- A dark, glossy panel round the lens on the face of a small drone's camera.
- Datum: the lens's axis and the floor of the recess that takes the panel.
- Recess: round-ended, 18.2 x 8 mm and 1.0 deep, its middle 5 mm to one side of the lens. A rim round it stands 0.3 higher.
- The lens barrel, 4.4 in diameter, ends 0.9 above the floor. Nothing may lie in front of it.
- The floor has one spare 2.4 mm hole, 12 mm from the lens toward the far end and 0.5 below its axis.
- When the camera is laid on its face, the lens must not touch the table.
- No screws may show. Sun, dust and fingers; 100,000 a year.

Smoked acrylic gives the dark gloss straight from a polished injection mould and resists sunlight. The panel is 0.08 mm smaller than its recess all round, so it drops in, and it is glued at the back.

The lens looks through a 4.6 mm hole, 0.1 mm clear of the barrel, so neither tint nor scratches reach the picture. At 1.1 mm thick the panel stands 0.2 mm above the lens's end but still below the recess's rim. A raised ring round the hole, 6.2 mm across and 0.25 high, brings the nearest surface to 0.45 mm in front of the lens; on a flat table the ring or the recess's rim touches first, never the lens.

A gate on the edge would spoil the fit and one on the front would show. The panel is filled through its back, where the scar falls into the spare hole in the floor.

The part in build123d (millimetres):

```python
"""Upper window: the panel round the lens.

Drawn in the camera's coordinates, with z up and the front toward -y. The lens's axis runs along y at x = -5, z = 6; the recess's floor is at y = -12.
"""

import math
from build123d import *

FACE_Y, FACE_IN = -13, -11  # the raised face, and the inside of the front wall
UPPER_WINDOW = (6, 18.2, 8)  # z, length, height
LOWER_WINDOW = [(-5.2, -2.7), (7.1, -2.7), (8.4, -5.3), (-3.4, -11.6), (-6.9, -11.6), (-8.6, -9)]
LENS_AT = (-5, 6)
LENS_D = 4.4
PANE, PANE_T = 1, 1.1  # depth of the windows' recesses, and their thickness
PANE_Y = FACE_Y + PANE - PANE_T


def slope(degrees):
    return math.tan(math.radians(degrees))


def inset(points, by):
    """A clockwise outline moved inward, with mitred corners."""
    out = []
    for a, b, c in zip([points[-1], *points], points, [*points[1:], points[0]]):
        n, m = (Vector(q[1] - p[1], p[0] - q[0]).normalized() for p, q in ((a, b), (b, c)))
        move = (n + m) * (by / (1 + n.dot(m)))
        out.append((b[0] + move.X, b[1] + move.Y))
    return out


def place(axis, u, v, w):
    """The point (u, v) of an outline that stands at w along the axis."""
    return {"x": (w, u, v), "y": (u, w, v), "z": (u, v, w)}[axis]


def post(u, v, d, start, end, draft=0.7, axis="z"):
    """A boss or core pin that is d across at its end and grows by its draft toward its start."""
    plane, length = Plane(place(axis, u, v, end), z_dir=place(axis, 0, 0, start - end)), abs(end - start)
    return Solid.make_cone(d / 2, d / 2 + length * slope(draft), length, plane) if draft else Solid.make_cylinder(d / 2, length, plane)


def pane_outline(upper, play=0):
    """A window of the face, as a wire at the floor of its recess."""
    z, length, high = UPPER_WINDOW
    if not upper:
        return Wire.make_polygon([(x, FACE_Y + PANE, v) for x, v in inset(LOWER_WINDOW, play)])
    a, r, y = (length - high) / 2, high / 2 - play, FACE_Y + PANE
    return Wire([Edge.make_line((-a, y, z + r), (a, y, z + r)), Edge.make_three_point_arc((a, y, z + r), (a + r, y, z), (a, y, z - r)),
                 Edge.make_line((a, y, z - r), (-a, y, z - r)), Edge.make_three_point_arc((-a, y, z - r), (-a - r, y, z), (-a, y, z + r))])


with BuildPart() as pane:
    extrude(Face(pane_outline(True, 0.08)), amount=PANE_T, dir=(0, -1, 0))
    add(post(*LENS_AT, LENS_D + 1.8, PANE_Y + 0.1, PANE_Y - 0.25, 20, "y"))
    add(post(*LENS_AT, LENS_D + 0.2, FACE_IN, FACE_Y - 1, 0, "y"), mode=Mode.SUBTRACT)

result = pane.part
```
